An artificial little finger has a middle segment split along its centre plane. This is the half on the thumb's side; 100 a year.

Datum: middle joint's axis; x to the fingertip, z to the finger's back, y = 0 at the split.
- Joint pin: 4 mm at (0, 0). The segment turns on it between two cheeks of 5 mm radius, whose inner faces stand at y = ±4.55.
- Link pin: 4 × 8 mm, centred on the split at (3.15, −5.7). This half must keep it from wandering. A link 1.5 mm thick, with an eye of 3.4 mm radius, swings on it and pulls with 490 N when 75 N press on the straight finger's pad.
- Fingertip: starts at x = 16. Its tenon reaches back 6 mm, is 5 mm wide and 6 mm high, and is centred at z = 1.3.
- The other half brings two 1.6 mm thread-forming screws at (7.5, 3.5) and (13, 1.3), reaching 5.5 mm past the split.
- Stay within y = 8 and between z = −11 and 9.5.

The half has to close round a link and a tenon, take screw threads and still look like a finger. Printed PA12 does that without a tool, and with the pin holes upright they come out round.

The fits differ by task. The joint hole is 4.2 mm so that the segment runs on its pin. The link pin's hole is 3.92 mm, so this half grips the pin. The screw holes are 1.3 mm for the 1.6 mm threads to form in.

A recess 1 mm deep at the split gives the link 0.25 mm of side play. The tenon's pocket is 2.5 mm deep in this half. Beside the joint the body narrows to 4.3 mm from the split, which leaves 0.25 mm to the cheek.

On the straight finger the pad's 75 N act 27 mm from the joint and the link only 4.16 mm, hence its 490 N. This half takes 245 N of the link's pull on 4 × 2.8 mm of nylon: 22 MPa against a strength near 48. The lug round that pin has a 4 mm radius.

The model, in CadQuery:

```python
"""Short half inner."""

import math
import cadquery as cq

Z = cq.Vector(0, 0, 1)
TIP_MIDDLE = 1.3
LUG = (6.5, -61)
JOINT_PIN = 4
PRINT_GRIP, PRINT_PLAY = 0.08, 0.2  # pins that are pressed into nylon, and that run in it
EYE_LEAD = 0.2
CROSS_THICK, FORK_PLAY, MIDDLE_TONGUE, CHEEK_R, LUG_R, LUG_EYE = 1.5, 0.25, 4.3, 5, 4, 3.4
TENON, HALF_SCREW = (6, 5, 6), (7.5, 3.5)  # tenon: length, width, height


def polar(radius, angle):
    return cq.Vector(radius * math.cos(math.radians(angle)), radius * math.sin(math.radians(angle)))


def bearing_of(v):
    return math.degrees(math.atan2(v.y, v.x))


def belt(y0, y1, *wheels):
    """The solid from y0 to y1 inside a line that runs anticlockwise round circles (x, z, radius) of a side view; the radius is left out for a corner."""
    wheels = [(cq.Vector(w[0], w[1]), w[2] if len(w) > 2 else 0) for w in wheels]
    runs = []
    for (a, ra), (b, rb) in zip(wheels, wheels[1:] + wheels[:1]):
        way = polar(1, bearing_of(b - a) - math.degrees(math.asin((rb - ra) / (b - a).Length)))
        runs.append((a + way.cross(Z) * ra, b + way.cross(Z) * rb, rb))
    line = cq.Workplane("XZ", origin=(0, y0, 0)).moveTo(runs[0][0].x, runs[0][0].y)
    for (_, end, radius), following in zip(runs, runs[1:] + runs[:1]):
        line = line.lineTo(end.x, end.y)
        if radius:
            line = line.tangentArcPoint((following[0].x, following[0].y), relative=False)
    return line.close().extrude(y0 - y1)


def oval(y0, y1, z0, z1, top, bottom, mid, turn):
    """A point (y, z) of a section; turn is 0 at y1, 90 on top and 270 below."""
    c, s = math.cos(math.radians(turn)), round(math.sin(math.radians(turn)), 12)
    power = 2 / (bottom if s < 0 else top)
    return (y0 + y1) / 2 + (y1 - y0) / 2 * math.copysign(abs(c) ** power, c), mid + (z1 - mid if s > 0 else z0 - mid) * abs(s) ** power


def spaced(points, count):
    """count + 1 points at even steps along a row of close points."""
    run = [0]
    for a, b in zip(points, points[1:]):
        run.append(run[-1] + math.dist(a, b))
    out, i = [], 0
    for k in range(count + 1):
        s = run[-1] * k / count
        while i < len(run) - 2 and run[i + 1] <= s:
            i += 1
        t = (s - run[i]) / (run[i + 1] - run[i])
        out.append(tuple(u + (v - u) * t for u, v in zip(points[i], points[i + 1])))
    return out, run[-1] / count


def section(x, *shape):
    """The outline across x. Its fullness is 2 for an ellipse and 6 for nearly a square."""
    edges = []
    for side in (1, -1):
        points, step = spaced([(x, *oval(*shape, side * k)) for k in range(181)], 12)
        edges.append(cq.Edge.makeSpline([cq.Vector(*p) for p in points], tangents=[Z * (side * step), Z * (-side * step)], parameters=list(range(13)), scale=False))
    return cq.Wire.assembleEdges(edges)


def even(rows, count):
    """Rows of numbers at even steps, on curves that pass through the given ones and never overshoot them."""
    steps = [math.hypot(b[0] - a[0], max(abs(v - u) for u, v in zip(a[1:5], b[1:5]))) for a, b in zip(rows, rows[1:])]
    rates = [[(v - u) / h for u, v in zip(a, b)] for a, b, h in zip(rows, rows[1:], steps)]
    slopes = [rates[0], *([2 * p * q / (p + q) if p * q > 0 else 0 for p, q in zip(a, b)] for a, b in zip(rates, rates[1:])), rates[-1]]
    out = []
    for i in range(count):
        s, k = i * sum(steps) / (count - 1), 0
        while k < len(steps) - 1 and s > steps[k]:
            s, k = s - steps[k], k + 1
        t, h = s / steps[k], steps[k]
        out.append([(1 + 2 * t) * (1 - t) ** 2 * a + t * (1 - t) ** 2 * h * p + t * t * (3 - 2 * t) * b + t * t * (t - 1) * h * q for a, b, p, q in zip(rows[k], rows[k + 1], slopes[k], slopes[k + 1])])
    return out


def skin(rows, count=20):
    return cq.Workplane(obj=cq.Solid.makeLoft([section(*r) for r in even(rows, count)]))


length = 16
lug = polar(*LUG)

# x, y0, y1, z0, z1, fullness on top and below, height of the middle
rows = [
    (-8, -7, 7, -11, 8, 3, 4, 1),
    (3, -7.2, 7.2, -10.8, 8.2, 2.8, 3.6, 1),
    (10, -7, 7, -6, 8, 2.6, 2.8, 1.2),
    (length, -6.8, 6.8, -5.6, 8.2, 2.5, 2.5, 1.3),
]
half = skin(rows, count=12).intersect(
    belt(0, 9, (0, 2, 4.6), (0, 0, 4.6), (lug.x, lug.y, LUG_R), (9, -8), (length + 1, -8), (length + 1, 9), (6, 9))
)

# cheek beside the tongue
half = half.cut(belt(MIDDLE_TONGUE, 9, (-9, -12), (CHEEK_R + 2, -12), (0, 0, CHEEK_R + 0.35), (-1, 7.5), (-9, 7.5)))

# fork slot
fork = CROSS_THICK / 2 + FORK_PLAY
slot_end = lug.x + LUG_EYE + 0.4
half = half.cut(
    cq.Workplane("XY")
    .box(slot_end + 9, 2 * fork, 13.5, centered=(False, True, False))
    .translate((-9, 0, -12))
    .edges("|Y")
    .edges(">X and >Z")
    .fillet(3)
)

# room for the tenon
play = 0.2
half = half.cut(
    cq.Workplane("XY")
    .box(TENON[0] + play + 1, TENON[1], TENON[2] + play, centered=(False, True, True))
    .translate((length - TENON[0] - play, 0, TIP_MIDDLE))
    .edges("|Y")
    .fillet(0.6)
)

# joint pin
half = half.cut(cq.Workplane("XZ").circle((JOINT_PIN + PRINT_PLAY) / 2).extrude(15, both=True))

# lug eye, with a lead-in of 45 degrees
eye = (JOINT_PIN - PRINT_GRIP) / 2
half = half.cut(
    cq.Workplane("XY", origin=(lug.x, 0, lug.y))
    .polyline([(0, fork), (eye + EYE_LEAD, fork), (eye, fork + EYE_LEAD), (eye, fork + 8), (0, fork + 8)])
    .close()
    .revolve(360, (0, 0), (0, 1))
)

# screws that hold the halves together
half = half.cut(
    cq.Workplane("XZ")
    .pushPoints([HALF_SCREW, (length - TENON[0] / 2, TIP_MIDDLE)])
    .circle(1.3 / 2)
    .extrude(15, both=True)
)

result = half
```
